At the back of a small towing cart, an upright has to carry the hitch and pass its pull into two crosswise rails. The rails' rear faces lie in one vertical plane. The upper rail reaches from 397 to 457 mm above the floor, the lower from 47 to 77 mm.

Corner brackets will hold the upright to both rails from its left and right sides, each with an M6 screw 15 mm behind the plane. Two hitch jaws bolt to its rear face, each by three M6 screws 30 mm apart, at heights of 374 and 316 mm. The fitter must be able to shift them a little up or down to suit a trolley.

The pull is 400 N rearward at 345 mm. Nothing may stand above 460 mm, where the load lies, or below 47 mm. Make 200 a year. The cart works indoors on wet and dry floors.

Three screws side by side that can move in height call for three vertical slots at 30 mm pitch. Stock 30 x 90 mm slotted profile in 6063-T6 has exactly those. The slots in its narrow sides lie 15 mm behind the rails' plane, where the brackets' screws come.

Strength isn't what sizes it. Between the rails' middles, 365 mm apart, 400 N acts 82 mm below the upper one. That gives 400 × 82 × 283 / 365 = 25 N·m. The section modulus in this direction is about 5,600 mm³, so the stress is under 5 MPa.

I saw it to 407 mm. Its foot is level with the lower rail's underside, and its top ends at 454 mm, so that a 3 mm end cap stays below the load's level. It is anodised and needs no drilling.

CAD program (build123d, mm):

```python
"""Hitch upright. z runs up from its foot, 47 mm above the floor; y = 0 lies 15 mm behind the rails' plane."""

from functools import cache
from build123d import *

CELL, SLOT, LIP = 30, 8.2, 2.1
SLOT_ROOM, SLOT_SHOULDER, SLOT_DEPTH = 16.5, 5, 9
CORE_HOLE, CORNER_HOLE, CORNER_HOLE_AT, PROFILE_R = 6.8, 3.6, 11.6, 2
END_THREAD, CAP_T = 20, 3
DECK_TOP = 460
PLATE_T = 3
RAIL_TOP = DECK_TOP - PLATE_T
LOWER_Z = 62
LOWER_TOP = LOWER_Z + CELL / 2
UPRIGHT_L = RAIL_TOP - CAP_T - LOWER_TOP + CELL
CUT = Mode.SUBTRACT
ON_BASE = (Align.CENTER, Align.CENTER, Align.MIN)


def seat(origin, z, x=None):
    """The place at origin whose z axis, and x axis if given, point as named."""
    return Location(Plane(origin, x_dir=x, z_dir=z))


def bore(d, origin, way, length, mode=CUT):
    with Locations(seat(origin, way)):
        Cylinder(d / 2, length, align=ON_BASE, mode=mode)


def cells(count):
    return [(k - (count - 1) / 2) * CELL for k in range(count)]


@cache
def profile_section(count):
    """30 x 30, 30 x 60 or 30 x 90, wide along x."""
    face, floor = CELL / 2, SLOT_ROOM / 2 - (SLOT_DEPTH - SLOT_SHOULDER)
    half = [(SLOT / 2, face + 1), (SLOT / 2, face - LIP), (SLOT_ROOM / 2, face - LIP), (SLOT_ROOM / 2, face - SLOT_SHOULDER), (floor, face - SLOT_DEPTH)]
    void = [(4.6, 12.8), (4.6, 9), (8.8, 4.8)]
    with BuildSketch() as section:
        RectangleRounded(count * CELL, CELL, PROFILE_R)
        xs = cells(count)
        for x, turn in [(x, turn) for x in xs for turn in (0, 180)] + [(xs[0], 90), (xs[-1], -90)]:
            with Locations(Location((x, 0), turn)):
                Polygon(*half, *[(-u, v) for u, v in half[::-1]], align=None, mode=CUT)
        with Locations([(x, 0) for x in xs]):
            Circle(CORE_HOLE / 2, mode=CUT)
        with GridLocations(2 * (xs[-1] + CORNER_HOLE_AT), 2 * CORNER_HOLE_AT, 2, 2):
            Circle(CORNER_HOLE / 2, mode=CUT)
        side = void + [(u, -v) for u, v in void[::-1]]
        for x in xs[:-1]:
            with Locations((x + CELL / 2, 0)):
                Polygon(*side, *[(-u, v) for u, v in side[::-1]], align=None, mode=CUT)
    return section.sketch


count = 3
length = UPRIGHT_L
threads = ()

with BuildPart() as rail:
    extrude(profile_section(count), length, dir=(0, 0, 1))
    for z in threads:
        for x in cells(count):
            bore(8, (x, 0, z), (0, 0, -1 if z else 1), END_THREAD)

result = rail.part
```
